Six batteries, each 302 × 178 × 406 mm high and 52 kg, have to roll out of the side of a ride-on cleaner together. Design the tray's floor and long sides; separate plates will close its ends.

The batteries stand three along and two across, 1 mm apart. The datum is the middle of the tray.
- Rollers: eight, 36 mm in diameter and 52 mm wide, in two rows 230 mm apart, spaced 240 mm along. The tray runs on them lengthwise.
- Guides: faces 374 mm apart, one along each side.
- Stops: 918 mm apart, end plates included.

Expect drips of acid and a swap on most working days. 120 a year.

The pack weighs 312 kg and measures 908 × 357 mm. One channel of 3 mm mild steel, folded twice, gives a smooth floor for the rollers with no seam across their path. It is laser-cut, folded and powder-coated against acid.

The channel is 371 mm wide outside, 1.5 mm clear of each guide. Inside it has 365 mm, which leaves 4 mm beside the batteries. That equals the bend's inside radius, so they stand on flat steel and don't ride up on the curve. The length is 911 mm, 3 mm more than the pack, and two 3 mm end plates still fit between the stops.

The sides are 120 mm high, enough to hold the batteries' feet while the terminals stay in reach. As beams between rollers they hardly work: 3.36 N/mm over 240 mm is 24 N·m, or about 2 MPa. With the tray home, each roller carries about 400 N.

The model, in CadQuery:

```python
"""Battery tray."""

import cadquery as cq

PANEL = 3
BEND = {PANEL: 4}  # inside radius for each thickness
BATTERY = (302, 178, 406)
TRAY_H = 120
TRAY_X = 1.5 * (BATTERY[0] + 1) + 1
TRAY_Y = BATTERY[1] + 7.5

inside = (
    cq.Workplane("XY", origin=(0, 0, PANEL))
    .box(2 * TRAY_X, 2 * (TRAY_Y - PANEL), TRAY_H - PANEL, centered=(True, True, False))
    .edges("|X and <Z")
    .fillet(BEND[PANEL])
)

result = (
    cq.Workplane("XY")
    .box(2 * TRAY_X, 2 * TRAY_Y, TRAY_H, centered=(True, True, False))
    .edges("|X and <Z")
    .fillet(BEND[PANEL] + PANEL)
    .cut(inside)
)
```
